This is the bottom of a free-standing robot stand that may not be bolted to the floor. Positions are from the column's centre, in mm.

- A steel column, 220 outside and 200 inside, stands fixed at the centre.
- Four ballast posts of 30 mm stand at (±100, ±330) and a lift actuator at the centre. They have M10 threads in their undersides, the actuator's at (±28, ±28).
- Two stacks of ballast, 310 in x by 290 in y, lie centred at (0, ±330).
- The plate rests on eight stick-on rubber pads, 60 × 60 × 3, with a friction of 0.4.
- Reckon with 350 kg for the stand, and 386 kg with the robot, centred.
- A hard stop gives 1,060 N m of overturning in any direction, or 569 N m of twist about the column.
- Floor space is 1.1 m in y by 1.0 m in x.
- 800 a year.

Tipping decides the outline. A plain plate 420 mm wide carries the ballast, but its pads would sit only 175 mm out, and 350 × 9.81 × 0.175 = 600 N m would tip it. Outriggers 200 mm wide bring the plate to 860 mm across. The nearest tipping line is then 376 mm out, which gives 1,290 N m. A full 980 × 860 rectangle would do it too, but weighs 132 kg instead of 78.

The pads average 444 mm from the centre and hold 0.4 × 386 × 9.81 × 0.444 = 672 N m of twist.

The plate is 20 mm S235, laser cut, and the column is welded on. If the whole weight leans on one outrigger, 3,790 N × 185 mm on a 200 × 20 section gives 53 MPa. The eight M10 holes are countersunk from below, with the heads 0.25 mm under the face, so nothing but the pads touches the floor. Corners are rounded to 20 mm, and the top edge is broken by 0.5 mm.

CAD program (CadQuery, mm):

```python
"""Foot plate."""

import cadquery as cq

CLEAR = {2: 2.4, 3: 3.4, 4: 4.5, 5: 5.5, 6: 6.6, 8: 9, 10: 11}
LEAD = 0.5
FLUSH = 0.25
FOOT_LONG, FOOT_WIDE, FOOT, OUTRIGGERS, OUTRIGGER_WIDE = 980, 420, 20, 860, 200
BALLAST_Y = 330
POST_X = 100


def countersunk(plate, points, screw):
    """Takes the head of an ISO 10642 screw just under the face."""
    return (
        plate.faces("<Z")
        .workplane(origin=(0, 0, 0))
        .pushPoints(points)
        .cskHole(CLEAR[screw], 2.24 * screw + 2 * FLUSH, 90)
    )


POSTS = [(x * POST_X, y * BALLAST_Y) for y in (-1, 1) for x in (-1, 1)]
ACTUATOR_SCREWS = [(x, y) for x in (-28, 28) for y in (-28, 28)]


def foot_blank():
    outriggers = cq.Workplane("XY").rect(OUTRIGGERS, OUTRIGGER_WIDE).extrude(FOOT)
    return (
        cq.Workplane("XY")
        .rect(FOOT_WIDE, FOOT_LONG)
        .extrude(FOOT)
        .union(outriggers)
        .edges("|Z")
        .fillet(20)
    )


piece = foot_blank().faces(">Z").edges().chamfer(LEAD)
piece = countersunk(piece, POSTS + ACTUATOR_SCREWS, 10)

result = piece
```
